- Keeps a pivot pin from turning or creeping out of the bracket it is pressed into.
- The pin's head, 54 mm across, lies flush with the bracket's face.
- One M6 thread is in the head, 12 mm above the pin's centre. The other is in the bracket, 38 mm below it.
- The pin's load runs across it, so the keeper sees only friction from the pivot's sealed roller bearing.
- It sits on the outside of a robot's shoulder, where hands reach during greasing.
- 150 a year.

Both threads open on one flush face, so a flat strip joins them and nothing needs bending. One screw off the pin's centre and one outside its head are enough: the pin cannot turn right round without shearing a screw, or move out without lifting the strip. Both screws and the pin's centre lie on one line, so if the press fit and the screws' grip ever slip, the play in the holes lets the pin turn about 21 degrees either way before the screws stop it. Rocking like that under load would wear the bracket's bore, so both screws go in with thread lock, and if the strip is ever found loose or askew at greasing, the pin's fit must be checked.

The holes are 50 mm apart and 6.6 mm wide, which takes up small errors in how the pin was pressed in. The strip is 26 mm wide and 74 mm long, so about 9 mm of metal surrounds each hole.

With only friction to hold, 4 mm of S235 is ample. It is laser cut in one pass, with 10 mm corner radii, and tumbled so that no sharp edge meets a hand.

The part in build123d (millimetres):

```python
"""Pin keeper. The pin's centre is at x = 0, y = HORN_Z, with y upward; the face at z = 0 lies on the bracket."""

import math
from collections import namedtuple
from build123d import *

STOCK = 3  # on the machined faces of castings
LEAD = 0.5
CLEAR = {3: 3.4, 4: 4.5, 6: 6.6, 8: 9, 10: 11, 12: 13.5, 16: 17.5, 20: 22}
SINK = {6: 11, 8: 15, 10: 18, 12: 20, 16: 26, 20: 33}
WASHER = {8: (15, 1.6), 10: (20, 2), 12: (24, 2.5)}  # hard washers, captive on the screws that carry an axis through aluminium: outside, thickness
HORN_Z = 187
X, Y, Z = Vector(1, 0, 0), Vector(0, 1, 0), Vector(0, 0, 1)
CUT = Mode.SUBTRACT
SIDE_VIEW = Plane.XZ  # draws in x and z; its offsets run toward -y


def facing(way, x=0, y=0, z=0):
    """The plane through a point that looks along way."""
    return Plane((x, y, z), x_dir=Y if abs(way.X) > 0.5 else X, z_dir=way)


def spots(plane, points):
    return [Plane(plane.from_local_coords((u, v, 0)), plane.x_dir, plane.z_dir) for u, v in points]


def oblong(u0, u1, v0, v1, r=0):
    return [(u0, v0, r), (u1, v0, r), (u1, v1, r), (u0, v1, r)]


def outline(points):
    """A closed wire through corners (u, v) or (u, v, radius)."""
    ends, edges = [], []
    for k, p in enumerate(points):
        here, r = Vector(p[0], p[1]), p[2] if len(p) > 2 else 0
        a, b = ((Vector(q[0], q[1]) - here).normalized() for q in (points[k - 1], points[(k + 1) % len(points)]))
        half = math.acos(max(-1, min(1, a.dot(b)))) / 2
        ends.append((here + a * (r / math.tan(half)), here + (a + b).normalized() * (r / math.sin(half) - r), here + b * (r / math.tan(half))) if r else (here,))
    for this, after in zip(ends, ends[1:] + ends[:1]):
        edges += [Edge.make_three_point_arc(*this)] if len(this) == 3 else []
        edges.append(Edge.make_line(this[-1], after[0]))
    return Wire(edges)


def prism(plane, shape, start, end, mode=Mode.ADD, edge=0):
    """Extrudes an outline between two offsets of a plane; edge rounds both ends."""
    face = plane.offset(min(start, end)) * Face(shape if isinstance(shape, Wire) else outline(shape))
    solid = extrude(face, abs(end - start), dir=plane.z_dir, mode=Mode.PRIVATE).solid()
    if edge:
        ends = solid.faces().sort_by(Axis(plane.origin, plane.z_dir))
        solid = solid.fillet(edge, [*ends[0].edges(), *ends[-1].edges()])
    add(solid, mode=mode)


def broken(profile):
    """The corners (r, z) of a turned profile whose points are (diameter, z) or (diameter, z, chamfer)."""
    points, out = [Vector(p[0] / 2, p[1]) for p in profile], []
    for k, p in enumerate(profile):
        near = (points[k - 1], points[(k + 1) % len(points)])
        out += [points[k] + (q - points[k]).normalized() * p[2] for q in near] if len(p) > 2 and p[2] else [points[k]]
    return [(p.X, p.Y) for p in out]


def spun(profile):
    return Solid.revolve(SIDE_VIEW * Face(outline(broken(profile))), 360, Axis.Z)


Seat = namedtuple("Seat", "at d high hole lead fit", defaults=(0, 0, False))  # a round face or recess, with the hole in its floor
Spigot = namedtuple("Spigot", "at d high outer lead", defaults=(LEAD,))  # a round boss, and the face round it
Flat = namedtuple("Flat", "at w h high r", defaults=(STOCK + 1, 10))
Track = namedtuple("Track", "at r half high w", defaults=(20,))  # a curved slot about the plane's x: mean radius, half its angle
Holes = namedtuple("Holes", "at d depth size thread sink ream pitch washer", defaults=(0, 0, 0, False, 0, False))


def cleared(at, size, depth, sink=0, washer=False):
    return Holes(at, CLEAR[size], depth + 2, size, 0, sink, washer=washer)


def sink_d(holes):
    return WASHER[holes.size][0] + 1 if holes.washer else SINK[holes.size]


def cutters(cut):
    """The solids that a machined feature takes away."""
    if isinstance(cut, Flat):
        return [cut.at * Solid.extrude(Face(outline(oblong(-cut.w / 2, cut.w / 2, -cut.h / 2, cut.h / 2, cut.r))), Z * cut.high)]
    if isinstance(cut, Track):
        with BuildPart(mode=Mode.PRIVATE) as slot:
            with BuildSketch():
                SlotArc(Edge.make_circle(cut.r, start_angle=-cut.half, end_angle=cut.half), cut.w)
            extrude(amount=cut.high, dir=Z)
        return [cut.at * slot.solid()]
    if isinstance(cut, Spigot):
        nose = [(cut.d - 2 * cut.lead - 2, cut.high + 1), (cut.d, cut.high - cut.lead)] if cut.lead else [(cut.d, cut.high + 1)]
        return [cut.at * spun([(cut.d, 0), (cut.outer, 0), (cut.outer, cut.high + 1), *nose])]
    if isinstance(cut, Seat):
        mouth = [(cut.d, cut.high - cut.lead), (cut.d + 2 * cut.lead, cut.high)] if cut.lead else [(cut.d, cut.high)]
        return [cut.at * spun([(0, 0), (cut.d, 0), *mouth, (0, cut.high)])]
    wide, deep = (cut.size, cut.thread) if cut.thread else (sink_d(cut), cut.sink) if cut.sink else (cut.d, 0)
    step = [(cut.d, -deep), (wide, -deep)] if deep else []
    drill = spun([(0, -cut.depth - 0.3 * cut.d), (cut.d, -cut.depth), *step, (wide, 1), (0, 1)])
    return [at * drill for at in cut.at]


def machine(cuts):
    for cut in cuts.values():
        add(cutters(cut), mode=CUT)


def plate_piece(shape, thickness, cuts=None):
    with BuildPart() as piece:
        prism(Plane.XY, shape, 0, thickness)
        machine(cuts or {})
    return piece.part


KEEPER_BOLTS, KEEPER_T = [(0, HORN_Z + 12), (0, HORN_Z - 38)], 4  # one in the pin's head, one in the bracket

(_, top), (_, low) = KEEPER_BOLTS

result = plate_piece(oblong(-13, 13, low - 12, top + 12, 10), KEEPER_T, {"screws": cleared(spots(facing(Z, z=KEEPER_T), KEEPER_BOLTS), 6, KEEPER_T)})
```
